This door closes a robot's control console against dust and carries its operating parts; it has a space 650 mm wide, 686 mm high and 22 mm deep in front of the console's frame, and a foam strip on its inside is pressed 3 mm when shut. From the middle of its outer face, x to the right and y up, it takes a quarter-turn lock at (−275, 0) with a Ø22.5 cut-out and flats at 20.1 mm, 22 mm controls to IEC 60947-5-1 at (216, 197) and (216, 94), and a service port at (216, −86) with a 43 × 83 mm body and M4 screws at ±26 and ±50 mm from its own middle, while two hinge knuckles sit at y = −224 and 246 on an axis at x = 314.5, 6.5 mm behind the face. The control at (216, 94) is the console's 230 V main switch, so the door must be earthed: an M6 stud for the earth wire stands on its inside at (270, 10). Hirers handle it roughly; 200 a year.

A flat sheet this size would bow between lock and hinges and leave the foam loose. All four edges are therefore folded back 18 mm, which makes a stiff pan of 1.52 mm sheet and leaves 4 mm to the frame. At 642 × 676 mm it has gaps of 4 mm at the sides and 5 mm above and below.

It is laser-cut and folded from brushed stainless 304, which has no paint to chip. The corners are notched 4.5 mm, so the folds don't collide and need no welding.

The lock's hole has two flats, and the holes for the controls have a 3.2 mm notch, so nothing turns when it is twisted hard. The port's cut-out is 44 × 84 mm, with four Ø4.5 holes round it. The hinge knuckles and the earth stud, which are parts of their own, are welded on inside, so the face shows no screws.

The part in build123d (millimetres):

```python
"""Door."""

from collections import namedtuple
from build123d import *

CLEARANCE = {2: 2.4, 2.5: 2.9, 3: 3.4, 4: 4.5, 5: 5.5, 6: 6.6, 8: 9, 10: 11, 12: 13.5, 16: 17.5}
HEAD = {2: 3.8, 2.5: 4.5, 3: 5.5, 4: 7, 5: 8.5, 6: 10, 8: 13, 10: 16, 12: 18}  # ISO 4762
SHEET, BEND = 1.52, 2
RETURN_TOP = 826
PAN_DEPTH = 18
DOOR_BOTTOM, DOOR_WIDTH = 150, 642
DOOR_HEIGHT = RETURN_TOP - DOOR_BOTTOM
PANEL_HOLE, PANEL_KEY = 22.3, (3.2, 1.8)  # IEC 60947-5-1, with its notch against turning: wide, deep
LOCK_HOLE, LOCK_FLATS = 22.5, 20.1  # the usual cut-out of a quarter-turn lock
LOCK_AT, KEY_AT, ISOLATOR_AT, PORT_AT, PORT_CUTOUT = (-275, 0), (216, 197), (216, 94), (216, -86), (44, 84)
FLIP = Rot(180, 0, 0)
Holes = namedtuple("Holes", "places d depth blind thread pitch thread_depth cbore cbore_depth csk reamed", defaults=(False, 0, 0, 0, 0, 0, 0, False))


def spots(points, z=0, under=False):
    return [Pos(x, y, z) * (FLIP if under else Pos()) for x, y in points]


def corners(width, height, centre=(0, 0)):
    return [(centre[0] + i * width / 2, centre[1] + k * height / 2) for i, k in ((1, 1), (-1, 1), (-1, -1), (1, -1))]


def within(frame, places, lift=0):
    return [frame * place * Pos(0, 0, lift) for place in places]


def passing(places, m, depth, sunk=0, countersunk=False):
    return Holes(places, CLEARANCE[m], depth, cbore=HEAD[m] + 0.5 if sunk else 0, cbore_depth=sunk, csk=2.24 * m + 0.4 if countersunk else 0)


def outline(points, plane=Plane.XY, radius=0):
    with BuildSketch(plane) as sketch:
        with BuildLine():
            Polyline(*points, close=True)
        make_face()
        if radius:
            fillet(sketch.vertices(), radius)
    return sketch.sketch


def half_section(points, plane=Plane.XZ):
    """The sketch that a piece is revolved from: (diameter, z)."""
    return outline([(d / 2, z) for d, z in points], plane)


def drill(*groups):
    """Cuts holes into the piece that is being built. Threads are plain, at the major diameter."""
    for h in groups:
        wall = [(h.d, 0)]
        if h.thread:
            wall = [(h.thread, 0), (h.thread, -h.thread_depth)] + [(h.d, -h.thread_depth)] * (h.depth > h.thread_depth)
        elif h.cbore:
            wall = [(h.cbore, 0), (h.cbore, -h.cbore_depth), (h.d, -h.cbore_depth)]
        elif h.csk:
            wall = [(h.csk + 1, 0.5), (h.d, (h.d - h.csk) / 2)]
        floor = [(h.d, -h.depth)] * (h.depth > h.thread_depth) + [(0, -h.depth - 0.3 * h.d * h.blind)]
        tool = Solid.revolve(half_section([(0, wall[0][1]), *wall, *floor]).face(), 360, Axis.Z)
        with Locations(*h.places):
            add(tool, mode=Mode.SUBTRACT)


def double_d(diameter, flats, z=0):
    with BuildSketch(Plane.XY.offset(z)) as sketch:
        Circle(diameter / 2)
        Rectangle(diameter, flats, mode=Mode.INTERSECT)
    return sketch.sketch


def pad(width, height, radius, z=0, at=(0, 0)):
    with BuildSketch(Plane.XY.offset(z)) as sketch:
        with Locations(at):
            RectangleRounded(width, height, radius)
    return sketch.sketch


FOLD = BEND + SHEET  # outside radius
PORT_SCREWS = corners(PORT_CUTOUT[0] + 8, PORT_CUTOUT[1] + 16)


def pan(width, height):
    """A panel with its face on z = 0 and four edges folded back, with reliefs at the corners."""
    with BuildPart() as panel:
        for plane, span, length in ((Plane.XZ, width, height), (Plane.YZ, height, width)):
            with BuildSketch(plane):
                with Locations((0, -PAN_DEPTH)):
                    RectangleRounded(span, 2 * PAN_DEPTH, FOLD)
                    RectangleRounded(span - 2 * SHEET, 2 * (PAN_DEPTH - SHEET), BEND, mode=Mode.SUBTRACT)
                Rectangle(span, 2 * PAN_DEPTH, mode=Mode.INTERSECT)
            extrude(amount=length / 2 - FOLD - 1, both=True)
    return panel.part


def keyed_holes(*points):
    with BuildSketch() as holes:
        with Locations(*points):
            Circle(PANEL_HOLE / 2)
            Rectangle(PANEL_KEY[0], PANEL_HOLE / 2 + PANEL_KEY[1], align=(Align.CENTER, Align.MIN))
    return holes.sketch


with BuildPart() as door:
    add(pan(DOOR_WIDTH, DOOR_HEIGHT))
    extrude(pad(*PORT_CUTOUT, 3, at=PORT_AT), -SHEET, mode=Mode.SUBTRACT)
    extrude(keyed_holes(KEY_AT, ISOLATOR_AT), -SHEET, mode=Mode.SUBTRACT)
    extrude(Pos(*LOCK_AT) * double_d(LOCK_HOLE, LOCK_FLATS), -SHEET, mode=Mode.SUBTRACT)
    drill(passing(within(Pos(*PORT_AT), spots(PORT_SCREWS)), 4, SHEET))

result = door.part
```
